This part joins a steered wheel's slewing bearing to everything that hangs below. From the steering axis, with x along the axle:

Above sits the bearing's inner ring, 180.85 mm outside, with eight M8 screws on 148 mm. Its standing outer gear, 272 mm across, starts 7 mm over the ring's seat. Below is an iron leg with M8 threads at x −88, −36 and 26, y ±60, and 8 mm dowels at x −12, y ±61. The leg's lid, 33 mm along x and 127 mm along y round x −62, lies on a gasket and has no screws: this plate holds it down. Two units with 60 mm pilots hang at (108.7, ±125.5), with eight and four M6 threads on 70 mm circles; their shafts pass upward. Two limit switches, 10.3 mm high, sit 150 mm out at ±23.7°; their 4.2 mm wide rollers, at mid-height, run under the gear. A 4 mm cam on the gear's underside, 116 to 136.5 mm out, presses them in and passes 2 mm over the plate. A stop block takes M6 screws at x 110 and 125. From below, two lead clips take M4 screws at x 138, y −4 and 22, and the clamp of the vehicle's harness takes M6 screws at x 122, y ±22.

Loads are 14.7 kN upward, 4.4 kN at the steering pinion and 4.7 kN at the stop. Quantity: 400 a year.

Nearly all of this is outline and holes in one flat piece, so I laser-cut 12 mm S355 and mill the seats. The outline is a 153 mm radius with a 48 mm radius round each hanging unit, 310 × 347 mm overall.

A recess 181 mm across and 1 mm deep centres the bearing. The gear then passes 6 mm over the plate. A switch on the surface would put its roller's top at 7.25 mm, so each switch sits in a 2 mm pocket and clears by 0.75 mm.

The leg's six screws are countersunk, because the bearing sits on or passes over them. The hanging units' M6 heads lie in 6.2 mm counterbores, with 5.8 mm of steel below.

One dowel has a reamed hole. The other has a slot 8.02 × 9 mm pointing at the first, so it stops rotation without fighting the spacing.

The model, in FreeCAD:

```python
"""Top plate. x and y start at the steering axis; z is the height over the floor, so the plate lies from 266 to 278."""

import math
import FreeCAD as App
import Part
from FreeCAD import Vector


class Holes:
    def __init__(self, name, kind, size, places, depth, through=False, edge=0):
        self.name, self.kind, self.size, self.places = name, kind, size, places
        self.depth, self.through, self.edge = depth, through, edge


PITCH = {3: 0.5, 4: 0.7, 5: 0.8, 6: 1, 8: 1.25, 10: 1.5}
CLEARANCE = {3: 3.4, 4: 4.5, 5: 5.5, 6: 6.6, 8: 9}
COUNTERBORE = {4: (7.5, 6), 5: (9.5, 5.5), 6: (11, 6.2), 8: (14, 8.5)}  # diameter, depth
SUNK_HEAD = 2.24  # ISO 10642 head over the screw's size
DRILL_POINT = 140
END_FLOAT = 0.3  # behind a bearing or spigot that must not bottom
EDGE_BREAK = 0.4  # chamfer on cut edges and counterbores
Z_AXIS = Vector(0, 0, 1)


def polar(radius, angle):
    return radius * math.cos(math.radians(angle)), radius * math.sin(math.radians(angle))


def circle_of(radius, count, first=0):
    return [polar(radius, first + 360 * k / count) for k in range(count)]


def mirrored(*points):
    return [(side * x, y) for x, y in points for side in (1, -1)]


def from_above(points, z):
    return [App.Placement(Vector(x, y, z), App.Rotation()) for x, y in points]


def from_below(points, z):
    return [App.Placement(Vector(x, y, z), App.Rotation(Vector(1, 0, 0), 180)) for x, y in points]


CENTRE = [(0, 0)]
PLATE_Z, PLATE_T = 266, 12
PLATE_TOP = PLATE_Z + PLATE_T
RING_MODULE, RING_TEETH, RING_SHIFT = 3, 88, 1 / 3
BALL_CIRCLE = 182
RACE_GAP = 1
INNER_Z = PLATE_TOP - 1
INNER_D = BALL_CIRCLE - RACE_GAP
INNER_SCREW_R = 74
STOP_SCREWS = [(110, 0), (125, 0)]
STEER_TEETH = 22
PINION_R = RING_MODULE * ((RING_TEETH + STEER_TEETH) / 2 + RING_SHIFT)
PINION_ANGLE = 12 * 360 / RING_TEETH
STEER_AT, FEEDBACK_AT = polar(PINION_R, PINION_ANGLE), polar(PINION_R, -PINION_ANGLE)
UNIT_PILOT = 60
UNIT_PILOT_TOP = PLATE_Z + 3
UNIT_SCREW_R = 35
SWITCH_R, SWITCH_ANGLE = 150, 23.7
SWITCH_SUNK, SWITCH_RECESS, SWITCH_RECESS_AT = 2, (27, 31), (1, 0)  # the roller passes under the ring's teeth
SWITCH_SCREWS = [(5.15, -11.1), (-5.15, 11.1)]  # V-type micro switch: holes 22.2 x 10.3
SWITCH_FLOOR = PLATE_TOP - SWITCH_SUNK
SWITCHES = [(side, App.Rotation(Z_AXIS, side * SWITCH_ANGLE)) for side in (1, -1)]
SWITCH_POINTS = [tuple(turn.multVec(Vector(SWITCH_R + x, side * y, 0)))[:2] for side, turn in SWITCHES for x, y in SWITCH_SCREWS]
PAD_SCREWS, PAD_DOWELS = mirrored((60, -88), (60, -36), (60, 26)), mirrored((61, -12))
PLATE_R, PLATE_CORNER_R, PLATE_BORE, STEER_HOLE, FEEDBACK_HOLE = 153, 48, 110, 40, 25
DOWEL_HOLE_AT, DOWEL_SLOT_AT = ((x, y) for y, x in PAD_DOWELS)
DOWEL_SLOT_W, DOWEL_SLOT_L = 8.02, 9
PLATE_TOP_HOLES = [
    Holes("ring pilot", "pocket", INNER_D, from_above(CENTRE, PLATE_TOP), PLATE_TOP - INNER_Z),
    Holes("ring threads", "tapped", 8, from_above(circle_of(INNER_SCREW_R, 8), INNER_Z), INNER_Z - PLATE_Z, True),
    Holes("dowel hole", "reamed", 8, from_above([DOWEL_HOLE_AT], INNER_Z), INNER_Z - PLATE_Z, True),
    Holes("stop threads", "tapped", 6, from_above(STOP_SCREWS, PLATE_TOP), PLATE_T, True),
    Holes("switch threads", "tapped", 3, from_above(SWITCH_POINTS, SWITCH_FLOOR), PLATE_T - SWITCH_SUNK, True)]
PAD_HOLES = Holes("case screw holes", "countersunk", 8, [place for y, x in PAD_SCREWS for place in from_above([(x, y)], INNER_Z if math.hypot(x, y) < INNER_D / 2 else PLATE_TOP)], PLATE_T, True)
UNIT_HOLES = Holes("unit screw holes", "counterbored", 6, from_above([(at[0] + x, at[1] + y) for at, count in ((STEER_AT, 8), (FEEDBACK_AT, 4)) for x, y in circle_of(UNIT_SCREW_R, count)], PLATE_TOP), PLATE_T, True, edge=EDGE_BREAK)
UNIT_PILOTS = Holes("unit pilots", "seat", UNIT_PILOT, from_below([STEER_AT, FEEDBACK_AT], PLATE_Z), UNIT_PILOT_TOP - PLATE_Z + END_FLOAT)
CLIP_THREADS = Holes("clip threads", "tapped", 4, from_below([(138, -4), (138, 22)], PLATE_Z), 9)
HARNESS_THREADS = Holes("harness threads", "tapped", 6, from_below([(122, -22), (122, 22)], PLATE_Z), 8)


def core_size(holes):
    """Diameter and depth of the drill that goes before a tap."""
    pitch = PITCH[holes.size]
    return round(holes.size - pitch + 0.001, 1), holes.depth + 2 * pitch


def bores(holes):
    """The solids that a set of holes takes out of a piece."""
    r = (CLEARANCE[holes.size] if holes.kind in ("counterbored", "countersunk") else holes.size) / 2
    bottom = -holes.depth - 0.5 * holes.through
    mouth = [(r, 0)]
    if holes.kind == "counterbored":
        head_d, head_h = COUNTERBORE[holes.size]
        mouth = [(head_d / 2, 0), (head_d / 2, -head_h), (r, -head_h)]
    elif holes.kind == "countersunk":
        head_r = SUNK_HEAD * holes.size / 2
        mouth = [(head_r, 0), (r, r - head_r)]
    elif holes.kind in ("seat", "reamed"):
        mouth = [(r + 0.3, 0), (r, -0.3)]
    if holes.edge:
        mouth[:1] = [(mouth[0][0] + holes.edge, 0), (mouth[0][0], -holes.edge)]
    floor = [(r, bottom), (0, bottom)]
    if holes.kind == "tapped" and not holes.through:
        core, deep = core_size(holes)
        floor = [(r, bottom), (core / 2, bottom), (core / 2, -deep), (0, -deep - core / 2 / math.tan(math.radians(DRILL_POINT / 2)))]
    section = [(0, 0.5), (mouth[0][0], 0.5), *mouth, *floor, (0, 0.5)]
    profile = Part.Face(Part.makePolygon([Vector(x, 0, z) for x, z in section]))
    tool = profile.revolve(Vector(0, 0, 0), Z_AXIS, 360)
    return [tool.transformed(place.toMatrix()) for place in holes.places]


def plate_outline():
    lean = PINION_ANGLE + math.degrees(math.acos((PLATE_R - PLATE_CORNER_R) / PINION_R))
    start, end = (Vector(*polar(PLATE_R, side * lean), PLATE_Z) for side in (1, -1))
    steer, feedback = (
        [Vector(*at, PLATE_Z) + Vector(*polar(PLATE_CORNER_R, side * a), 0) for a in (lean, lean / 2, 0)]
        for side, at in ((1, STEER_AT), (-1, FEEDBACK_AT)))
    curves = [
        Part.Arc(start, Vector(-PLATE_R, 0, PLATE_Z), end),
        Part.LineSegment(end, feedback[0]),
        Part.Arc(*feedback),
        Part.LineSegment(feedback[2], steer[2]),
        Part.Arc(*steer[::-1]),
        Part.LineSegment(steer[0], start)]
    return Part.Face(Part.Wire([c.toShape() for c in curves]))


def switch_recesses():
    length, width = SWITCH_RECESS
    corner = Vector(SWITCH_R + SWITCH_RECESS_AT[0] - length / 2, SWITCH_RECESS_AT[1] - width / 2, SWITCH_FLOOR)
    recess = Part.makeBox(length, width, SWITCH_SUNK + 1, corner)
    recess = recess.makeFillet(4.5, [e for e in recess.Edges if e.BoundBox.ZLength > 1])
    return [recess.rotated(Vector(0, 0, 0), Z_AXIS, side * SWITCH_ANGLE) for side in (1, -1)]


def dowel_slot():
    x, y = DOWEL_SLOT_AT
    r, half = DOWEL_SLOT_W / 2, (DOWEL_SLOT_L - DOWEL_SLOT_W) / 2
    a, b = Vector(x + r, y - half, PLATE_Z), Vector(x + r, y + half, PLATE_Z)
    c, d = Vector(x - r, y + half, PLATE_Z), Vector(x - r, y - half, PLATE_Z)
    curves = [
        Part.LineSegment(a, b),
        Part.Arc(b, Vector(x, y + half + r, PLATE_Z), c),
        Part.LineSegment(c, d),
        Part.Arc(d, Vector(x, y - half - r, PLATE_Z), a)]
    return Part.Face(Part.Wire([c.toShape() for c in curves])).extrude(Vector(0, 0, PLATE_T))


plate = plate_outline().extrude(Vector(0, 0, PLATE_T))
for (x, y), d in ((CENTRE[0], PLATE_BORE), (STEER_AT, STEER_HOLE), (FEEDBACK_AT, FEEDBACK_HOLE)):
    plate = plate.cut(Part.makeCylinder(d / 2, PLATE_T, Vector(x, y, PLATE_Z)))
plate = plate.cut(dowel_slot())
under, *_, over = sorted(plate.Faces, key=lambda f: f.CenterOfMass.z)
plate = plate.makeChamfer(EDGE_BREAK, under.Edges + over.OuterWire.Edges)
plate = plate.cut(switch_recesses())
for holes in (*PLATE_TOP_HOLES, PAD_HOLES, UNIT_HOLES, UNIT_PILOTS, CLIP_THREADS, HARNESS_THREADS):
    plate = plate.cut(bores(holes))
plate = plate.removeSplitter()
plate = plate.makeChamfer(EDGE_BREAK, [
    e for e in plate.Edges
    if isinstance(e.Curve, Part.Circle) and abs(2 * e.Curve.Radius - PLATE_BORE) < 0.01 and e.CenterOfMass.z > SWITCH_FLOOR])

result = plate
Part.show(result)
```
